Sides and bottom of the petrol tank in a small target airplane, 1,000 a year. The tank must hold 6.8 litres.

Datum is the underside of the flat steel top plate, on the centre line. The two steel end plates have their inner faces 185 mm apart. The fuselage narrows downward. Its tubes leave a half width of 116 mm at 100 mm below the datum and 62 mm at 204 below, in a straight line between. Go no deeper than 215, because a valve hangs underneath. That valve screws into a steel boss, 16 mm outside with an M10 thread, on the centre line under the bottom, 26.5 mm behind the front end plate.

The tank runs at 14 kPa, and its cap blows off at 20. It shakes with the engine, and a leak means fire.

Four bends make the whole trough from one sheet, so the only seams are along the top, at the ends and round the boss. I use 0.8 mm DC01, soft steel that bends and welds well. It is laser-cut, bent and painted after welding.

The section follows the fuselage: 210 mm wide down to 100, then tapering to 104 at 204 deep. The sloping sides keep about 10 mm from the tubes. The area is 373 cm², and over 185 mm that makes 6.9 litres, still above 6.8 after corners and walls. Inside radii of 10 mm keep the bends gentle.

An 11 mm hole in the bottom opens into the boss. It is larger than the M10 thread, so the sheet doesn't foul it.

The flats are the weak point. The sloping side is about 108 mm wide between bends. As a clamped plate at 20 kPa it sees 0.02 x 108² / (2 x 0.8²) = 182 MPa, around the yield of this sheet. It may bulge slightly, so the first tanks need a pressure test. Every tank needs a leak test at 20 kPa before it is painted, because one bad weld can start a fire.

CAD program (CadQuery, mm):

```python
"""Tank shell."""

import cadquery as cq

TANK_Y = (162, 350)
TANK_SECTION = [(105, 0), (105, -100), (52, -204)]
TANK_CORNER = 10
TANK_T = 0.8
TANK_END_T = 1.5  # the flat ends bear the 20 kPa at which the cap blows off
TANK_BOSS = (10, 16, 8)
OUTLET_Y = 190


def drill(body, diameter, place, reach=100):
    """A hole right through, along the z of its place."""
    return body.cut(cq.Workplane("XY", origin=place).circle(diameter / 2).extrude(reach, both=True))


TANK_PATH = [(-x, z) for x, z in TANK_SECTION] + TANK_SECTION[::-1]

# the block within the middle line of the sheet
core = (
    cq.Workplane("XZ")
    .polyline(TANK_PATH)
    .close()
    .extrude(-(TANK_Y[1] - TANK_Y[0] - 2 * TANK_END_T))
    .edges("|Y and (not >Z)")
    .fillet(TANK_CORNER + TANK_T / 2)
)

# half the sheet lies on each side of the middle line
open_faces = core.faces(">Z or <Y or >Y")
shell = open_faces.shell(TANK_T / 2).union(open_faces.shell(-TANK_T / 2))
shell = drill(shell, TANK_BOSS[0] + 1, (0, OUTLET_Y - TANK_Y[0] - TANK_END_T, TANK_SECTION[-1][1]))

result = shell
```
